The tiller of a walk-along truck swivels on a vertical spindle, and must stop 90° to either side before its cables twist. Design the moving stop.

- It is welded under the swivelling plate, whose lower face is 20.7 mm above a fixed flange.
- The fixed stops are two M8 cap screws on that flange: heads 13 mm across and 8 high, 42 mm from the axis, 135° to either side of straight back.
- Inside it are a spindle head of 37.5 mm radius and, lower down, a fixed collar of 34.5.
- Outside, a cover leaves 58 mm of radius.
- A person may lean on the tiller's end with 300 N at 475 mm, which is 143 N m, or 3.4 kN at a screw.
- Indoors, under the cover.
- One per truck, 200 trucks a year.

With two fixed screws 270° apart round the back, one curved block can serve both directions. It is centred straight back and meets a screw at each end after 90°.

The block is laser-cut from 19.05 mm mild steel plate. That nearly fills the height and leaves 1.7 mm over the flange, so it overlaps the screw heads by 6.3 mm. It runs from 38 to 52 mm radius: half a millimetre outside the spindle's head, and 6 mm inside the cover.

A flat end would touch a round head along a line and dent. So each end is hollowed to the head's own 13 mm, about the point 45° from the middle. The 3.4 kN then spreads over about 9.3 × 6.3 mm, seen along the push, or some 58 MPa. The cut needs no machining afterwards.

CAD program (CadQuery, mm):

```python
"""Swivel lug. Its hollow ends meet the heads of the stop screws.
The origin is on the spindle's axis, level with the lug's lower face, 1.7 over the flange; +y is straight back."""

import math
import cadquery as cq


def polar(r, angle, centre=(0, 0)):
    return (centre[0] + r * math.cos(math.radians(angle)), centre[1] + r * math.sin(math.radians(angle)))


SIDES = (-1, 1)
T19 = 19.05
HOUSING_CIRCLE = 42
HOUSING_HOLES = [polar(HOUSING_CIRCLE, 90 + way * 45) for way in SIDES]


def arc_band(inner, outer, high, half_angle):
    """A band about the z axis, through half_angle to each side of +y."""
    start, end = 90 - half_angle, 90 + half_angle
    return (
        cq.Workplane("XY")
        .moveTo(*polar(inner, start))
        .lineTo(*polar(outer, start))
        .threePointArc(polar(outer, 90), polar(outer, end))
        .lineTo(*polar(inner, end))
        .threePointArc(polar(inner, 90), polar(inner, start))
        .close()
        .extrude(high)
    )


holes = cq.Workplane("XY").pushPoints(HOUSING_HOLES).circle(13 / 2).extrude(T19)

result = arc_band(38, 52, T19, 40).cut(holes)
```
